Needed, 300,000 times a year: the outer closure of a small grease-filled gear case that drives a robot vacuum's brush roller. Datum is the roller's axis at the case's rim, x rearward, y up, z outward. The case's outline wraps circles of radius 12.7 at the datum, 20.6 at (4.2, 15.4) and 14 at (0, 36.6), and has pilot holes for ST2.2 screws at (-15.2, 33), (17.6, 33.5) and (17.4, -3). A 3 mm idler pin at (4.2, 15.4) stands 2 mm out of the rim and must be supported here against 17 N when the roller jams; its gear, 18.1 mm in radius, ends 1 mm inside the rim. The roller's own gear ends 6 mm inside, in a flat ring of radius 4.5 to 8.3 round the datum, and must not creep outward. More than 40 mm above the axis, or 34.8 mm once the case has floated up with the roller, cable guides leave 3 mm outside the rim, at x = -8 to 0.

The pin decides the shape. A 2 mm plate alone would hold it on too short a length, so a boss reaches 0.8 mm inward and another 1.4 mm outward. The blind hole between them takes the pin on about 2.1 mm between the chamfers: 17 N / (3 x 2.1) = 2.7 MPa, easy for PA6-GF30. The hole is 3.06 mm, so the cover slips over a pin that is already fixed at its other end. The inner boss also stops the idler with 0.2 mm of play.

A rib 6 x 1.6 mm reaches 5.8 mm into the case and ends 0.2 mm from the roller gear's flat ring, which keeps that gear in place. It stands below the axis, where it passes the idler's gear by 3 mm.

The outline matches the case, and three 2.5 mm holes clear the screws. The part is injection moulded, parted at its outer face. Above the cable guides' level it stays a plain 2 mm plate.

CAD program (CadQuery, mm):

```python
"""Roller gear cover. ."""

import math
import cadquery as cq

THIN = 2
DRAFT = 0.6
LEAD_IN = 0.4
SMALL_CLEAR = 2.5
ROLLER_FIRST, ROLLER_SECOND = (10, 44, 0.8), (16, 24, 0.8)


def span(mesh):
    return (mesh[0] + mesh[1]) * mesh[2] / 2


GEAR_COVER_SCREWS, GEAR_CASE_DEPTH = [(-15.2, 33), (17.6, 33.5), (17.4, -3)], 19
IDLER_AT = (4.2, math.sqrt(span(ROLLER_SECOND) ** 2 - 4.2 ** 2))
ROLLER_MOTOR_AT = (0, IDLER_AT[1] + math.sqrt(span(ROLLER_FIRST) ** 2 - IDLER_AT[0] ** 2))
ROLLER_BEARING = (12, 21, 5)


def on_circle(circle, angle):
    x, y, r = circle
    return (x + r * math.cos(angle), y + r * math.sin(angle))


def hull(*circles):
    """The outline that wraps circles (x, y, r), given counter-clockwise."""
    pairs = list(zip(circles, [*circles[1:], circles[0]]))
    ways = [math.atan2(b[1] - a[1], b[0] - a[0]) - math.acos((a[2] - b[2]) / math.dist(a[:2], b[:2])) for a, b in pairs]
    outline = cq.Workplane("XY").moveTo(*on_circle(circles[0], ways[-1]))
    for k, (a, b) in enumerate(pairs):
        turn = (ways[k] - ways[k - 1]) % math.tau
        outline = outline.threePointArc(on_circle(a, ways[k - 1] + turn / 2), on_circle(a, ways[k]))
        outline = outline.lineTo(*on_circle(b, ways[k]))
    return outline.close()


def gear_case_outline():
    return hull((0, 0, ROLLER_BEARING[1] / 2 + 2.2), (*IDLER_AT, 20.6), (*ROLLER_MOTOR_AT, 14), (*IDLER_AT, 20.6))


def idler_plane(z):
    return cq.Workplane("XY", origin=(*IDLER_AT, z))


screws = cq.Workplane("XY").pushPoints(GEAR_COVER_SCREWS)

result = (
    gear_case_outline().extrude(THIN)
    .union(screws.circle(5.2 / 2).extrude(THIN))
    .union(idler_plane(0).circle(7 / 2).extrude(-0.8, taper=DRAFT))
    .union(cq.Workplane("XY").center(-1, -6.5).rect(6, 1.6).extrude(13.2 - GEAR_CASE_DEPTH, taper=DRAFT))
    .union(idler_plane(THIN).circle(6.4 / 2).extrude(1.4, taper=DRAFT))
    .cut(idler_plane(-1).circle(3.06 / 2).extrude(THIN + 0.2 + 1))
    .cut(idler_plane(-0.8).circle(3.06 / 2 + LEAD_IN).extrude(LEAD_IN, taper=45))
    .cut(screws.circle(SMALL_CLEAR / 2).extrude(THIN))
)
```
